This part carries the front caster roller of a robot vacuum and swivels freely under the chassis. Heights are from the floor, and the swivel axis is the datum. The roller is 18 mm in diameter and 12 mm wide and turns on a 2 × 18 mm steel pin, 9 mm high and 5 mm behind the axis. A headed 4 mm steel stem comes up through the fork, its head under a seat at 22 mm, and turns in the chassis, which bears down on a ring of 7 mm diameter at 27 mm. The well around it is at least 35.6 mm across, with its ceiling at 28 mm and its mouth 10 mm above the floor, rising to 13.2 mm at the front, where the chassis slopes up. Expect a steady load of about 10 N, knocks from door sills up to 18 mm high, and plenty of hair and grit. Output is 60,000 a year.

The fork rubs on the chassis each time the robot turns, so I mould it in acetal, which slides dry.

Two cheeks, 1.8 mm thick and 12.4 mm apart at their lower edges, leave the roller 0.2 mm on each side there; their draft narrows this to 0.06 mm near the roller's top. The pin is pressed into both. At 10 N the pressure there is 10 / (2 × 1.8 × 2) = 1.4 MPa, so knocks have a wide margin. One side of the rim has a 2.6 mm hole through which the pin is driven in.

A round rim of 16.8 mm radius nearly closes the well against hair, and the space between rim and cheeks is hollow to keep the walls even. The rim ends 3.5 mm above the floor. From 2.5 mm ahead of the axis its underside climbs at 35°, reaching 3.5 + 14 × tan 35° = 13.3 mm at the front edge. The well's mouth is 13.2 mm high there, and a straight sill that the chassis has ridden up on still reaches 12.3 mm, so it runs in under the edge and lifts the fork. A ramp that started 6 mm ahead of the axis would reach only 11 mm, and the sill would strike the fork's upright front 1.3 mm above the edge and stop it.

The stem is pressed into a 5 mm deep hole, and a small raised neck is the only part that bears on the chassis.

The model, in CadQuery:

```python
"""Caster fork."""

import math
import cadquery as cq

WALL = 2
DRAFT = 0.6
PLAY = 0.2
PRESS = 0.04
CORNER_R = WALL / 2
GEAR_PIN = 2
CASTER_TRAIL = 5
CASTER_D = 18
CASTER_WIDE = 12
FORK_TOP = 27
STEM_D = 4
STEM_Z = (22, 39)
FORK_FOOT, FORK_R, FORK_RAMP_Y, FORK_RAMP = 3.5, 16.8, -2.5, 35
POCKET_R = 15


def turned(*profile):
    """A profile of (radius, level) revolved about Z."""
    return cq.Workplane("XZ").polyline(profile).close().revolve(360, (0, 0), (0, 1))


def pocket(outline, mouth, floor):
    """A drafted pocket with rounded corners and a rounded floor."""
    return (
        cq.Workplane("XY", origin=(0, 0, mouth))
        .placeSketch(outline.vertices().fillet(1.5))
        .extrude(floor - mouth, taper=DRAFT)
        .faces(">Z")
        .edges()
        .fillet(CORNER_R)
    )


roof, foot, cheek = FORK_TOP - 3, FORK_FOOT, CASTER_WIDE / 2 + PLAY

fork = turned(
    (0, foot),
    (FORK_R, foot),
    (16.5, roof + 1),
    (15.5, roof + WALL),
    (3.5, roof + WALL),
    (3.5, FORK_TOP),
    (0, FORK_TOP),
)

# The caster's pocket, and one outside each cheek
y = math.sqrt(POCKET_R**2 - cheek**2)
middle = (
    cq.Sketch()
    .segment((-cheek, y), (-cheek, -y))
    .arc((-cheek, -y), (0, -POCKET_R), (cheek, -y))
    .segment((cheek, -y), (cheek, y))
    .arc((cheek, y), (0, POCKET_R), (-cheek, y))
    .assemble()
)
x = cheek + 1.8
y = math.sqrt(POCKET_R**2 - x**2)
side = (
    cq.Sketch()
    .segment((x, y), (x, -y))
    .arc((x, -y), (POCKET_R, 0), (x, y))
    .assemble()
)
side_pocket = pocket(side, foot, roof)
fork = fork.cut(pocket(middle, foot, roof)).cut(side_pocket).cut(side_pocket.mirror("YZ"))

# What is cut from the front of the fork, so that it rides up a threshold
top = foot + 14 * math.tan(math.radians(FORK_RAMP))
ramp = (
    cq.Workplane("YZ")
    .polyline([(FORK_RAMP_Y, 0), (FORK_RAMP_Y, foot), (FORK_RAMP_Y - 14, top), (-40, top), (-40, 0)])
    .close()
    .extrude(20, both=True)
)
fork = fork.cut(ramp)

# Drafted boss for the stem, and its bore with a lead-in chamfer
boss_r = 7.6 / 2
root_r = boss_r + math.tan(math.radians(DRAFT)) * (roof + 1 - STEM_Z[0])
fork = fork.union(turned((0, roof + 1), (root_r, roof + 1), (boss_r, STEM_Z[0]), (0, STEM_Z[0])))
bore_r, lead = (STEM_D - PRESS) / 2, 0.2
fork = fork.cut(
    turned(
        (0, STEM_Z[0]),
        (bore_r + lead, STEM_Z[0]),
        (bore_r, STEM_Z[0] + lead),
        (bore_r, FORK_TOP),
        (0, FORK_TOP),
    )
)

# Axle hole, wider through the outer wall
axle = (CASTER_TRAIL, CASTER_D / 2)
fork = fork.cut(
    cq.Workplane("YZ").workplane(offset=-10).center(*axle).circle((GEAR_PIN - PRESS) / 2).extrude(30)
)
fork = fork.cut(cq.Workplane("YZ").workplane(offset=10).center(*axle).circle(2.6 / 2).extrude(10))

result = fork
```
